- Forms the nose, floor and tail of a watertight robot hull; 100 a year.
- Datum: ground, and the hull's middle; x runs rearward.
- Steel side plates stand 442 mm apart. Their edge runs through (x, height) -630, 464; -630, 218; -560, 115; 640, 115; 705, 200; 705, 355; 630, 464. The belly must stay inside this edge and meet the plates tightly all along.
- A top frame closes the hull at 464 mm.
- The floor carries a 26 kg battery.
- Two tow lugs on the upright tail face, 275 mm up and 208 mm either side of the middle, pull rearward with 1,400 N each.
- The tail's upper slope takes three fittings: an isolator (50 mm body, M5 screws at ±35 mm) 70 mm right of the middle, a charge socket (29 mm body, M5 at ±23 mm) 30 mm left, and a 22 mm stop button 130 mm left.
- The hull wades in 300 mm of water.

The belly has to be tight and follow five corners, so I make it from one 3 mm sheet of S235. It is laser-cut flat, about 1.9 m long and 442 mm wide, and bent five times to a 4 mm inner radius. The only seams under water are then the two along the side plates. Separate panels would add five cross welds to test for leaks.

The outer face lies 5 mm inside the side plates' edge along floor, nose and upright tail. That leaves a land for an outside fillet weld. Mild steel welds readily to the sides and to the tow lugs.

The three openings are cut with the blank: 52, 30 and 22.4 mm, with 5.5 mm screw holes. They sit halfway up the top slope, about 408 mm above the ground. The lowest edge of the largest hole is near 387 mm, so it stays above the 300 mm water line.

The part in FreeCAD (millimetres):

```python
"""Hull belly."""

import math

import FreeCAD as App
import Part
from FreeCAD import Vector

CLEAR = {3: 3.4, 4: 4.5, 5: 5.5, 6: 6.6, 8: 9, 10: 11, 12: 13}


def both(half):
    return -half, half


HULL_Y, WALL, BELLY = 225, 4, 3
INNER_Y = HULL_Y - WALL
DECK_Z = 480
DECK_T = 4
GASKET_T = 2
FRAME_T = 10
FRAME_Z = DECK_Z - DECK_T - GASKET_T - FRAME_T
BELLY_LINE = [(-625, FRAME_Z), (-625, 220), (-557, 120), (637, 120), (700, 202), (700, 353), (624, FRAME_Z)]  # leaves a land for the fillet welds
SWITCH_Y = {"isolator": 70, "stop": -130, "charge": -30}


def outline(corners):
    """Face through corners (point, radius); a radius of 0 leaves the corner sharp."""
    bends = []
    for (before, _), (point, radius), (after, _) in zip(corners[-1:] + corners[:-1], corners, corners[1:] + corners[:1]):
        if radius:
            a = (before - point).normalize()
            b = (after - point).normalize()
            half = a.getAngle(b) / 2
            start = point + a * (radius / math.tan(half))
            end = point + b * (radius / math.tan(half))
            middle = point + (a + b).normalize() * (radius / math.sin(half) - radius)
            bends.append((start, middle, end))
        else:
            bends.append((point,))
    edges = []
    for bend, following in zip(bends, bends[1:] + bends[:1]):
        if len(bend) == 3:
            edges.append(Part.Arc(*bend).toShape())
        edges.append(Part.LineSegment(bend[-1], following[0]).toShape())
    return Part.Face(Part.Wire(edges))


def bent_section(line, t, r):
    """Face, in the XZ plane, of bent sheet that lies to the left of a line, with the inner radius r."""
    points = [Vector(x, 0, z) for x, z in line]
    ways = [(b - a).normalize() for a, b in zip(points, points[1:])]
    near, far = [], []
    for point, a, b in zip(points, ways[:1] + ways, ways + ways[-1:]):
        across = point + Vector(-a.z - b.z, 0, a.x + b.x) * (t / (1 + a.dot(b)))
        radii = (0, 0) if a is b else (r + t, r) if a.x * b.z - a.z * b.x > 0 else (r, r + t)
        near.append((point, radii[0]))
        far.append((across, radii[1]))
    return outline(near + far[::-1])


def tail_hole(y, d):
    """Cutter through the tail's upper slope, from the outside."""
    (x0, z0), (x1, z1) = BELLY_LINE[-2:]
    out = Vector(z1 - z0, 0, x0 - x1).normalize()
    place = Vector((x0 + x1) / 2, y, (z0 + z1) / 2)
    return Part.makeCylinder(d / 2, BELLY + 2, place + out, out * -1)


section = bent_section(BELLY_LINE, BELLY, 4)
belly = section.translated(Vector(0, -INNER_Y, 0)).extrude(Vector(0, 2 * INNER_Y, 0))

holes = []
for name, d, span in (("isolator", 52, 35), ("charge", 30, 23)):
    holes.append(tail_hole(SWITCH_Y[name], d))
    holes += [tail_hole(SWITCH_Y[name] + y, CLEAR[5]) for y in both(span)]
holes.append(tail_hole(SWITCH_Y["stop"], 22.4))  # IEC 60947 22 mm panel hole

result = belly.cut(holes)
Part.show(result)
```
